- Front half of the visible casing round a chair's lifting pedestal; it rises with the pedestal's outer tube.
- Datum: the tube's axis, where it meets the foot's top. The tube leans 15° backward from vertical.
- The tube is 177 mm square. A rib 20 mm wide stands on each side, its face 97 mm from the axis.
- Each rib has M5 threads 24, 144 and 264 mm up the axis. The casing's rear half uses the same screws and lies over this half.
- At the lowest position the foot is at 0 and a level table's underside at 365 mm. Neither may be touched.
- The casing may be 210 mm square at most.
- Knees, shoes and disinfectant; no load.
- 300 a year.

A casing without load can be thin: 1.5 mm 5052-H32, cut by laser and given two rolled corners. It is a U that opens to the rear.

Its sides lie flat on the ribs, and its front stands 100 mm from the axis. The sides end 14 mm behind the axis, past the ribs' 10 mm, so the whole rib backs the sheet and the rear half can lap over it. One row of three screws a side then holds both halves; the holes are 6 mm for M5.

The inside radius of 22 mm is kind to knees and still clears the tube's corner by more than 5 mm.

Both ends are cut level, at 15° to the tube, so the gaps to foot and table are even all round. They are 8 mm below and 2 mm above, along the axis.

The model, in FreeCAD:

```python
"""Front sleeve."""

from math import cos, radians
import FreeCAD as App
import Part
from FreeCAD import Vector

CAR_T = 15
CAR_Z = 144
CAR_TOP = CAR_Z + CAR_T
FLANGE_T = 20
FLANGE_TOP = CAR_TOP + FLANGE_T
LEAN = 15
TURN_Z = 532
LIFT_L = (TURN_Z - FLANGE_TOP) / cos(radians(LEAN))
SLEEVE_GAP = 8
SLEEVE_W, SLEEVE_T, SLEEVE_R, SLEEVE_LAP, SLEEVE_SCREWS = 200, 1.5, 22, 14, (24, 144, 264)
BOTH = (-1, 1)


def rounded_block(x, y, r):
    """A tall block from the lap's end to x, y to each side, with its two upright edges at x rounded."""
    block = Part.makeBox(SLEEVE_LAP + x, 2 * y, 3 * LIFT_L, Vector(-SLEEVE_LAP, -y, -LIFT_L))
    corners = [e for e in block.Edges if e.BoundBox.ZLength > LIFT_L and e.CenterOfMass.x > 0]
    return block.makeFillet(r, corners)


def holes(shape, points, out, d, depth):
    """Holes that start at the points, on a face that looks toward out."""
    return shape.cut([Part.makeCylinder(d / 2, depth, p, -out) for p in points])


LEVEL = App.Rotation(Vector(0, 1, 0), LEAN)  # turns what is level into the lift's own axes


def mitre(shape, low, high):
    """Cuts a leaning tube level at both ends."""
    size = 2 * SLEEVE_W
    slab = Part.makeBox(size, size, (high - low) * cos(radians(LEAN)), Vector(-size / 2, -size / 2, 0))
    slab.Placement = App.Placement(Vector(0, 0, low), LEVEL)
    return shape.common(slab)


RIB_Y = SLEEVE_W / 2 - 2 * SLEEVE_T

# Front half of the pedestal's sleeve; the rear half laps over the front one
outer = rounded_block(SLEEVE_W / 2, RIB_Y + SLEEVE_T, SLEEVE_R + SLEEVE_T)
inner = rounded_block(SLEEVE_W / 2 - SLEEVE_T, RIB_Y, SLEEVE_R)
p = mitre(outer.cut(inner), SLEEVE_GAP, LIFT_L - 2)
for s in BOTH:
    p = holes(p, [Vector(0, s * (RIB_Y + SLEEVE_T), z) for z in SLEEVE_SCREWS], Vector(0, s, 0), 6, SLEEVE_T)

result = p
Part.show(result)
```
